Background: an insulating plug is cast in epoxy and screwed onto a stud to clamp cable lugs. It needs a core that takes the stud and presses on the lug.

From the contact face, inward:
- 5/8-11 UNC stud, entering by 16 to 19 mm and pulling 24 kN.
- Contact face 31.75 mm across, on a flat lug with a 17.5 mm hole.
- Epoxy cone round the part, 39.9 mm across at 1 mm and 52.1 mm at 82 mm.
- A metal part starts at 68 mm; at least 14 mm of epoxy must separate the two, at 16.2 kV.
- 75 N·m passes from the epoxy into this part, and it must not pull out.
- Epoxy must not reach the thread from behind.
- 6,000 a year.

The part is turned from 6061-T6 bar, which cuts easily and is strong enough for these loads. It is 52 mm long and leaves 16 mm to the next metal.

The contact face closes the clamp in metal: 24 kN over about 512 mm² is 47 MPa, so the epoxy carries none of it. The hole is blind, tapped for 29 mm and drilled to 36 mm. The stud can never bottom, the tap has room, and the end stays closed to the resin.

Two shapes key the part. A waist, 24 mm across, stops it from pulling out. Behind it, a milled hexagon 25.4 mm across flats takes the torque. The waist round the thread is the weakest section, at 75,000 × 12 / 26,300 mm⁴ = 34 MPa in shear, which is low for this alloy.

The inner end is domed to R10 and the turned corners along the side are rounded to R3, because sharp live edges would crowd the field in the epoxy.

CAD program (CadQuery, mm):

```python
"""Thread insert."""

from math import cos, radians, tan
import cadquery as cq

THREAD_D = 15.875
CONTACT_R = 31.75 / 2
HEX_AF = 25.4
HEX_CORNER_R = 14.3
DOME_R = 10
INSERT_L, CONTACT_L, WAIST_R, KEY_Z = 52, 9, 12, 32
TAP_DEPTH, TAP_DRILL, DRILL_DEPTH = 29, 13.5, 36
THREAD_R = THREAD_D / 2
INSERT_SIDE = [(CONTACT_R - 0.4, 0), (CONTACT_R, 0.4), (CONTACT_R, CONTACT_L, 3), (WAIST_R, CONTACT_L + 9, 3), (WAIST_R, KEY_Z - 5, 3),
               (HEX_CORNER_R, KEY_Z, 3), (HEX_CORNER_R, INSERT_L, DOME_R)]


def outline(*corners):
    """A closed outline through corners (u, v) or (u, v, radius)."""
    points = [corner[:2] for corner in corners]
    shape = cq.Sketch().polygon(points + points[:1])
    for u, v, radius in (corner for corner in corners if len(corner) == 3):
        shape = shape.reset().vertices(cq.selectors.NearestToPointSelector((u, v, 0))).fillet(radius)
    return shape.reset()


def hex_waste(across_flats, z, height):
    """What lies outside a hexagon, from height z up."""
    return (
        cq.Workplane("XY", origin=(0, 0, z))
        .circle(across_flats)
        .polygon(6, across_flats / cos(radians(30)))
        .extrude(height)
    )


def thread_insert_form():
    # A waist and a blunt hexagon key it in the epoxy; the dome evens out the field
    return (
        cq.Workplane("XZ")
        .placeSketch(outline((0, 0), *INSERT_SIDE, (0, INSERT_L)))
        .revolve(360, (0, 0, 0), (0, 1, 0))
        .cut(hex_waste(HEX_AF, KEY_Z - 7, INSERT_L))
    )


r, core = THREAD_R, TAP_DRILL / 2
tapped_hole = (
    cq.Workplane("XZ")
    .polyline([(0, 0), (r + 0.3, 0), (r, 0.3), (r, TAP_DEPTH), (core, TAP_DEPTH), (core, DRILL_DEPTH),
               (0, DRILL_DEPTH + core / tan(radians(59)))])
    .close()
    .revolve(360, (0, 0, 0), (0, 1, 0))
)  # 5/8-11 UNC-2B

result = thread_insert_form().cut(tapped_hole)
```
